- Job: tie a stacker's load-wheel leg to the cheek that holds its mast. One on each side, 120 a year.
- Datum: x from the nose, y from the centre plane, z from the floor, in mm.
- Cheek: y 444.8 to 470.2, rear edge at x 880.
- Floor plate: top at z 100. Leg: inner face at y 912, top at z 260.
- A sheet cover ends just ahead, at x 879. Its surface rises at 24 degrees from y 1,005, z 310 toward the mast.
- Load: 30 kN upward from the wheel at x 1,755, y 1,006.
- Ahead of x 880, the floor plate and a deck level with the leg's top also tie the leg to the body, whose bulkhead stands at x 610.
- On one side it carries a height encoder on two M6 screws at y 726, z 254 and 386.
- Up to two 6 mm cables pass forward near y 494, z 470.
- Room: x 880 to 915; the tilting fork frame swings behind.
- Dry, indoors.

The wheel pushes up far outside the cheek, so this piece is a deep bracket standing on edge. It is laser-cut from 25.4 mm S355 and welded to cheek, floor plate and leg.

Its depth follows the moment: 454 mm at the cheek, falling at 24 degrees to a low toe on the leg's top. The wheel also stands 862 mm behind the plate, so the leg levers on it. If only plate and bulkhead held the leg, the plate would take 30 kN × 1,145 / 283 = 121 kN. At the cable hole the moment is then 121 kN × 512 mm = 62 kN m. The 443 mm section, less the hole, sees about 82 MPa, a quarter of the steel's yield.

The top edge stands 6 mm above the cover and shields the cover's rear edge. The toe reaches y 1,011, past the cover's outer face.

A 21 mm hole takes a rubber bush for the cables. Both plates have the encoder's holes, so one cut pattern, turned over, serves both sides. Open edges are broken by 0.5 mm for the hands.

CAD program (CadQuery, mm):

```python
"""Cross plate, drawn flat: x and y here are the truck's y and z, and the thickness runs from z = 0, which is the truck's x 880, to the rear."""

import math
import cadquery as cq

T5 = 4.76
T25 = 25.4
LARGE_BUSH = 21
EDGE_BREAK = 0.5  # cut edges that a hand meets are ground off at 45 degrees before painting
FLOOR, DECK = 100, 260
LEG_OUT = 1100
LEG_WIDTH = 188
LEG_IN = LEG_OUT - LEG_WIDTH
BRACE_OUT = 1005
BRACE_LOW = 310
BRACE_SLOPE = 24
MAST_HALF = 440
MAST_SHIM = T5
CHEEK_IN, CHEEK_OUT = MAST_HALF + MAST_SHIM, MAST_HALF + MAST_SHIM + T25
ENCODER_AT = (726, 320)
ENCODER_DUCT = (494, 470)
BOTH = (-1, 1)


def tan(a):
    return math.tan(math.radians(a))


def brace_z(y):
    return BRACE_LOW + (BRACE_OUT - y) * tan(BRACE_SLOPE)


ENCODER_SCREWS = [(ENCODER_AT[0], ENCODER_AT[1] + s * 66) for s in BOTH]

toe, top = BRACE_OUT + 6, brace_z(CHEEK_OUT) + 6

plate = (
    cq.Workplane("XY")
    .polyline([
        (CHEEK_IN, FLOOR),
        (LEG_IN, FLOOR),
        (LEG_IN, DECK),
        (toe, DECK),
        (toe, brace_z(toe) + 6),
        (CHEEK_OUT, top),
        (CHEEK_IN, top),
    ])
    .close()
    .extrude(T25)
    .edges(cq.selectors.NearestToPointSelector((toe, brace_z(toe) + 6, T25 / 2)))
    .fillet(6)
)

# the outline is broken on both sides, the small holes stay sharp
plate = plate.faces("<Z or >Z").edges().chamfer(EDGE_BREAK)

plate = (
    plate.faces(">Z")
    .workplane(origin=(0, 0, 0))
    .pushPoints(ENCODER_SCREWS)
    .hole(6)
    .faces(">Z")
    .workplane(origin=(0, 0, 0))
    .pushPoints([ENCODER_DUCT])
    .hole(LARGE_BUSH)
)

result = plate
```
